Job: turn a crawler's wheel axle from the last idler of its gear row.

The axle is 6 mm, with a 2 mm wide key, 5 mm long, whose top lies 3.8 mm from the axis. Two ball bearings sit on it with their faces 5.5 mm apart, and the gear goes between them. A screw clamps both inner rings against the gear with 1.3 kN. Those rings are 8.2 mm outside; the still outer rings begin at 8.65 mm.

The idler has 35 teeth, module 0.8, 20 degrees, is 4.5 mm wide and centred in the gap, at 28 mm centres. The cavity is 31 mm high, centred on the axle.

Peak torque is 0.8 N m both ways. The gear runs in grease. We need 240 a year.

At 28 mm centres and module 0.8 the two gears share 70 teeth, so this one also has 35. It is 29.6 mm over the tips and clears the cavity by 0.7 mm above and below. It is C45 steel, turned, broached and hobbed, with teeth thinned by 0.08 mm for backlash.

The toothed part is 4.5 mm wide. A 7.8 mm boss stands 0.5 mm proud on each side and fills the 5.5 mm between the bearings. It touches only the inner rings, so the clamp force passes through the gear and the outer rings stay free.

The bore is 6.03 mm, a slip fit, because the clamp and key do the holding. At 0.8 N m the key carries 0.8 / 0.003 = 267 N, about 115 MPa on its straight flank. The keyway reaches 4 mm from the axis and so opens the boss on one side; the toothed part around it stays whole.

CAD program (build123d, mm):

```python
"""Axle gear. Its bosses are clamped between the inner rings of the two bearings."""

import math
from build123d import *

UNDER = (Align.CENTER, Align.CENTER, Align.MAX)
LEAD_IN = 0.3
SLIP = 0.03
MODULE = 0.8
GEAR_TEETH = 35
GEAR_W = 4.5
BACKLASH = 0.08
PILLAR_L = 5.5
GEAR_BOSS_D = 7.8
GEAR_BOSS = (PILLAR_L - GEAR_W) / 2
AXLE_D = 6
KEY_W = 2
KEYWAY_TO = 4


def mouth(d):
    """The lead-in of a hole at the current locations."""
    Cone(d / 2, d / 2 + LEAD_IN, LEAD_IN, align=UNDER, mode=Mode.SUBTRACT)


def seat(d, depth):
    """A bore with its lead-in, down from the current locations."""
    cut(d, depth)
    mouth(d)


def cut(d, depth):
    """A plain hole, down from the current locations."""
    Cylinder(d / 2, depth, align=UNDER, mode=Mode.SUBTRACT)


def polar(radius, degrees):
    return radius * math.cos(math.radians(degrees)), radius * math.sin(math.radians(degrees))


def involute_gear(teeth):
    """Spur gear outline, 20 degrees, with a tooth on +X."""
    pitch, angle = MODULE * teeth / 2, math.radians(20)
    base, tip, root = pitch * math.cos(angle), pitch + MODULE, pitch - 1.25 * MODULE
    inv = lambda a: math.tan(a) - a
    half = lambda r: math.degrees((math.pi * MODULE / 2 - BACKLASH) / (2 * pitch) + inv(angle) - inv(math.acos(min(base / r, 1))))
    with BuildSketch() as gear:
        with BuildLine():
            for a in (k * 360 / teeth for k in range(teeth)):
                ThreePointArc(*(polar(r, a - half(r)) for r in (root, pitch, tip)))
                Line(polar(tip, a - half(tip)), polar(tip, a + half(tip)))
                ThreePointArc(*(polar(r, a + half(r)) for r in (tip, pitch, root)))
                Line(polar(root, a + half(root)), polar(root, a + 360 / teeth - half(root)))
        make_face()
    return gear.sketch


with BuildPart() as gear:
    extrude(involute_gear(GEAR_TEETH), amount=GEAR_W)
    with Locations((0, 0, GEAR_W / 2)):
        Cylinder(GEAR_BOSS_D / 2, PILLAR_L)
    with Locations((0, 0, GEAR_W + GEAR_BOSS)):
        seat(AXLE_D + SLIP, PILLAR_L)
    with Locations((KEYWAY_TO / 2, 0, GEAR_W / 2)):
        Box(KEYWAY_TO, KEY_W + SLIP, PILLAR_L, mode=Mode.SUBTRACT)

result = gear.part
```
